- Joins a welded aluminium air tank to the block that closes it. The tank damps one air spring of a vibration isolation table.
- Below: the tank's tube, 75 mm outside with a 3 mm wall, welded on airtight from outside.
- Above: the block's flat underside, 84 mm square, with four M5 threads on a 69 mm square. A face-seal O-ring in the block bears on a band from 67 to 75 mm in diameter.
- A 5 mm air passage opens in the block 28.4 mm from the centre and must stay clear.
- The screws go in from below, beside the tube; their heads are 8.5 mm wide.
- The can is washed out after welding, before it meets the block.
- Everything passes through an 87 mm square window with 8 mm corner radii.
- Dry air at up to 0.7 MPa.
- Four per table, 600 a year.

Weld heat warps a thin plate, and this one has to seal. It is therefore laser-cut from 5052, which welds well, TIG welded to the tube, and only then faced to its final 7 mm.

The outline is the block's, 84 mm square with 8 mm corners, which passes the window with 1.5 mm a side. The 63 mm mouth lets washing water in and out. It clears the air passage, whose far edge is 30.9 mm from the centre, and leaves a 2 mm land inside the O-ring's band.

Four 5.5 mm holes on the 69 mm square put the screw heads 7 mm clear of the tube, which leaves room for the weld.

Air at 0.7 MPa over the 75 mm seal pulls with 3.1 kN, or 0.77 kN a screw. Each corner then bends at the tube's edge with 6 x 770 x 11.3/(43.8 x 7²) = 24 MPa, which 5052 bears even where the weld has softened it.

The part in OpenSCAD (millimetres):

```openscad
// Tank flange. The welded can is washed out through its mouth.

$fn = 96;

block = 84;
block_r = 8;
tank_flange_t = 7;
tank_mouth = 63;
tank_holes = 69;
clear_m5 = 5.5;

corners = [[-1, -1], [1, -1], [1, 1], [-1, 1]];  // front left, front right, rear right, rear left

module at_square(pitch) {
    for (c = corners)
        translate(c * pitch / 2)
            children();
}

module rounded_square(size, r) {
    offset(r = r)
        square(size - 2 * r, center = true);
}

linear_extrude(height = tank_flange_t)
    difference() {
        rounded_square(block, block_r);
        circle(d = tank_mouth, $fn = 192);
        at_square(tank_holes)
            circle(d = clear_m5);
    }
```
